Background: an 80 mm square servo motor hangs under a gearbox's angle housing, and this part joins them. Heights are from the motor's face.

- Motor: 70 mm pilot, four M6 screws on a 90 mm circle at 45°.
- Clamp ring on the shaft: 50 mm, spinning between 7.5 and 19.5 mm. Its M5 screw, head 8.5 mm, lies 18 mm off the axis at 13.5 mm height and is fitted and tightened from the side. The opening must close against dust.
- Lip seal 28 × 40 × 7 mm, pressed in from above, starting at 22.5 mm.
- Locknut: 39 mm, from 30 mm up.
- Housing: face at 38.5 mm, 80 mm across, 55 mm spigot down to 34.7 mm with an O-ring, four M5 threads 10 mm deep on a 66 mm circle at 0°. A bearing shim, 43 to 46.9 mm, needs backing at 34.5 mm.
- Torque 12 N m, rarely 20. The arm has a tight mass limit.
- 800 a year.

Mass and modest torque point to aluminium. I turn the adapter from 6061-T6 bar, so the motor pilot, seal seat and housing pilot share one axis, then mill it square and anodise it.

The base is 80.1 mm square with corners turned to 105 mm. It stays full for 16 mm to hold M6 threads 12 mm long, then a 45° cone leads to the housing's 80 mm collar.

Inside, a 54 mm room gives the clamp ring 2 mm all round. The head of its screw stands out past the ring and swings at a radius of 25.8 mm, which leaves 1.2 mm. Above it come the 40 mm seal seat and a 42 mm room for the nut, whose upper edge backs the whole shim.

The M5 screws go up from the motor side. Their 9 mm counterbores are 12 mm deep, so the motor covers the heads, and 1.5 mm of wall is left to the clamp room. An 11 mm side hole passes the clamp screw and its key. A 17 mm counterbore, 5 mm deep, takes a flush rubber plug.

CAD program (CadQuery, mm):

```python
"""Motor adapter."""

import math
import cadquery as cq

AXIS_HEIGHT = 78.5  # output axis above the motor face
EDGE, LEAD = 0.3, 0.5  # broken edge, lead-in chamfer
FLOAT = 0.1  # what the square measures over the collar
POINT_ANGLE = 140  # of the drills
PITCH = {4: 0.7, 5: 0.8, 6: 1, 10: 1.5}  # ISO metric coarse
CLEARANCE = {4: 4.3, 5: 5.5, 6: 6.6}  # ISO 273
GLAND_WIDTH = 1.3
GLAND_DEPTH = 0.8
GEAR_BEARING = (25, 47, 16, 5.5, 14, (4.5, 11.5))  # double row angular contact 3005
SHIM_W = 1.5
GEAR_SHOULDER = 26.5
SEAT_END = GEAR_SHOULDER + GEAR_BEARING[2] + SHIM_W  # from the output axis down to the seat that backs the shim
SEAT_END_Z = AXIS_HEIGHT - SEAT_END
INPUT_SEAL = (28, 40, 7)
INPUT_SEAL_Z = 22.5
CLAMP_Z, CLAMP_OFFSET = 13.5, 18
CLAMP_SEAT = 8
ELBOW_W = 80
ELBOW_PILOT_D = 55
ELBOW_CIRCLE, ELBOW_SCREW = 66, 5
ADAPTER_SCREWS = 4
ADAPTER_SCREW_Z = 12
ADAPTER_COUNTERBORE = 9
ADAPTER_H = AXIS_HEIGHT - ELBOW_W / 2
ADAPTER_CORNER_D, ADAPTER_CORNER_H = 105, 16
ADAPTER_W = ELBOW_W + FLOAT  # the flats stay just clear of the turned collar
MOTOR_PILOT_D, MOTOR_PILOT_L = 70, 4  # 80 mm servo flange: pilot 70 H7, 4 x M6 on 90
MOTOR_CIRCLE, MOTOR_SCREW, MOTOR_SCREWS, MOTOR_THREAD_L = 90, 6, 4, 12
CLAMP_ROOM_D, CLAMP_ROOM_Z, SEAL_LIP_D, NUT_ROOM_D = 54, 20, 36, 42
PLUG_D, PLUG_L, KEY_HOLE_D = 17, 5, 11


def gland(d, z, way):
    """A pilot bore's mouth at z with the step for an O-ring; the bore runs the given way from it."""
    corners = [(d + 2 * GLAND_WIDTH, z), (d + 2 * GLAND_WIDTH, z + way * GLAND_DEPTH), (d, z + way * GLAND_DEPTH, EDGE)]
    return corners[::way]


ADAPTER_OUTSIDE = [
    (ADAPTER_CORNER_D, 0, EDGE), (ADAPTER_CORNER_D, ADAPTER_CORNER_H), (ELBOW_W, ADAPTER_CORNER_H + (ADAPTER_CORNER_D - ELBOW_W) / 2), (ELBOW_W, ADAPTER_H, EDGE)]
ADAPTER_INSIDE = [
    (MOTOR_PILOT_D, 0, LEAD), (MOTOR_PILOT_D, MOTOR_PILOT_L), (CLAMP_ROOM_D, MOTOR_PILOT_L, LEAD), (CLAMP_ROOM_D, CLAMP_ROOM_Z), (SEAL_LIP_D, CLAMP_ROOM_Z),
    (SEAL_LIP_D, INPUT_SEAL_Z), (INPUT_SEAL[1], INPUT_SEAL_Z), (INPUT_SEAL[1], INPUT_SEAL_Z + INPUT_SEAL[2], LEAD), (NUT_ROOM_D, INPUT_SEAL_Z + INPUT_SEAL[2]),
    (NUT_ROOM_D, SEAT_END_Z, LEAD), (ELBOW_PILOT_D, SEAT_END_Z), *gland(ELBOW_PILOT_D, ADAPTER_H, -1)]


def outline(outside, inside):
    """The closed half section between two walls, as (radius, z), with its chamfers."""
    corners = [*outside, *reversed(inside)]
    places, points = [cq.Vector(c[0] / 2, c[1]) for c in corners], []
    for k, (corner, place) in enumerate(zip(corners, places)):
        size = corner[2] if len(corner) > 2 else 0
        neighbours = places[k - 1], places[(k + 1) % len(places)]
        points += [place + (n - place).normalized() * size for n in neighbours] if size > 0 else [place]
    return [(p.x, p.y) for p in points]


def turned(outside, inside):
    return cq.Workplane("XZ").polyline(outline(outside, inside)).close().revolve(360, (0, 0, 0), (0, 1, 0))


def point_length(d):
    return d / 2 / math.tan(math.radians(POINT_ANGLE / 2))


def drilled_depth(size, thread_length):
    return thread_length + 2.5 * PITCH[size]


def mouth(size):
    return size + PITCH[size] * 2 / 3


def tapped_hole(size, length):
    """A countersunk blind thread, up from z = 0."""
    core, depth, countersink = size - PITCH[size], drilled_depth(size, length), mouth(size)
    corners = [(0, depth + point_length(core)), (core, depth), (core, length), (size, length), (size, (countersink - size) / 2), (countersink, 0)]
    return turned(corners, [(0, 0)])


def polar(circle, angles):
    return [(circle / 2 * math.cos(math.radians(a)), circle / 2 * math.sin(math.radians(a))) for a in angles]


def spaced(count, start=0):
    return [start + k * 360 / count for k in range(count)]


ADAPTER_POINTS = polar(ELBOW_CIRCLE, spaced(ADAPTER_SCREWS))
MOTOR_POINTS = polar(MOTOR_CIRCLE, spaced(MOTOR_SCREWS, 45))

adapter = turned(ADAPTER_OUTSIDE, ADAPTER_INSIDE).intersect(
    cq.Workplane("XY").box(ADAPTER_W, ADAPTER_W, ADAPTER_H, centered=(True, True, False))
)

motor_thread = tapped_hole(MOTOR_SCREW, MOTOR_THREAD_L)
for x, y in MOTOR_POINTS:
    adapter = adapter.cut(motor_thread.translate((x, y, 0)))

adapter = (
    adapter.faces("<Z").workplane(origin=(0, 0, 0))
    .pushPoints(ADAPTER_POINTS)
    .cboreHole(CLEARANCE[ELBOW_SCREW], ADAPTER_COUNTERBORE, ADAPTER_SCREW_Z)
    .copyWorkplane(cq.Workplane("XZ", origin=(0, -ADAPTER_W / 2, 0)))
    .pushPoints([(-CLAMP_OFFSET, CLAMP_Z)])
    .cboreHole(KEY_HOLE_D, PLUG_D, PLUG_L, ELBOW_W / 2 - CLAMP_SEAT)
)

result = adapter
```
